- Closes the top of a cart's chassis and serves as its lowest load surface: 60 kg, possibly all in one bay.
- Rests on a frame of 30 mm slotted rails. Datum is the frame's centre. Long rails lie at y = ±270; cross rails at x = ±165 and ±515. M6 nuts slide anywhere in their slots.
- The side panels' outer faces, at x = ±532 and y = ±287, are to be covered between the posts' brackets.
- Four 30 mm square posts rise at (±515, ±270). From each, two brackets 20 mm wide and 70 mm tall run 85 mm inward along the rails, centred on them.
- It must come out for service while posts and brackets stay in place. The next shelf's rails are 390 mm above.
- Indoors, with totes sliding on it. 60 a year.

The posts stay, so the lid has to pass round them. It is one flat sheet of 5052, 1,064 x 574 x 2.5 mm, with a stepped cut-out at each corner that clears the brackets by 2 mm. With no closed holes round the posts, it lifts over the brackets, tilts and draws out at the front.

The rails divide it into bays of about 320 x 510 mm. With all 590 N spread over one bay, simple plate theory gives about 31 MPa and 3 mm of sag, so it needs no folds or ribs. A fold would also catch on the brackets.

Six M6 screws hold it: one in the middle of each long side and two at each end, all over rail slots. It is laser-cut. Its edges are broken on a router, because hands hold them at every service, and paint takes the wear.

The model, in OpenSCAD:

```openscad
// Lid. Clears posts and gussets, and comes out with the rack standing: lifted over the gussets, tilted 30 degrees and drawn out at the front.

$fn = 96;

LENGTH = 1060;
WIDTH = 570;
PROFILE = 30;
PANEL_T = 2.5;
SKIN_T = 2;
HALF = PROFILE / 2;
POST_X = LENGTH / 2 - HALF;
POST_Y = WIDTH / 2 - HALF;
SKIN_X = LENGTH / 2 + SKIN_T;
SKIN_Y = WIDTH / 2 + SKIN_T;
PANEL_GAP = 2;  // round posts and gussets
GUSSET_L = 85;
GUSSET_W = 20;
LID_SCREWS = [
    [0, POST_Y], [0, -POST_Y],
    for (x = [POST_X, -POST_X], y = [-80, 80]) [x, y]
];
CLEAR_M6 = 6.6;
CORNER_R = 3;

side = GUSSET_W / 2 + PANEL_GAP;
toe = HALF + GUSSET_L + PANEL_GAP;
post = PROFILE - GUSSET_W / 2 + PANEL_GAP;
quarter = [
    [SKIN_X, POST_Y - toe],
    [POST_X - side, POST_Y - toe],
    [POST_X - side, POST_Y - post],
    [POST_X - post, POST_Y - side],
    [POST_X - toe, POST_Y - side],
    [POST_X - toe, SKIN_Y]
];

// Rounds inner and outer corners alike.
module rounded(r) {
    offset(r = r) offset(r = -2 * r) offset(delta = r) children();
}

module outline() {
    last = len(quarter) - 1;
    rounded(CORNER_R)
        polygon([
            for (s = [[1, 1], [-1, 1], [-1, -1], [1, -1]], k = [0:last])
                let (p = quarter[s[0] * s[1] > 0 ? k : last - k])
                    [s[0] * p[0], s[1] * p[1]]
        ]);
}

linear_extrude(height = PANEL_T)
    difference() {
        outline();
        for (spot = LID_SCREWS)
            translate(spot) circle(d = CLEAR_M6);
    }
```
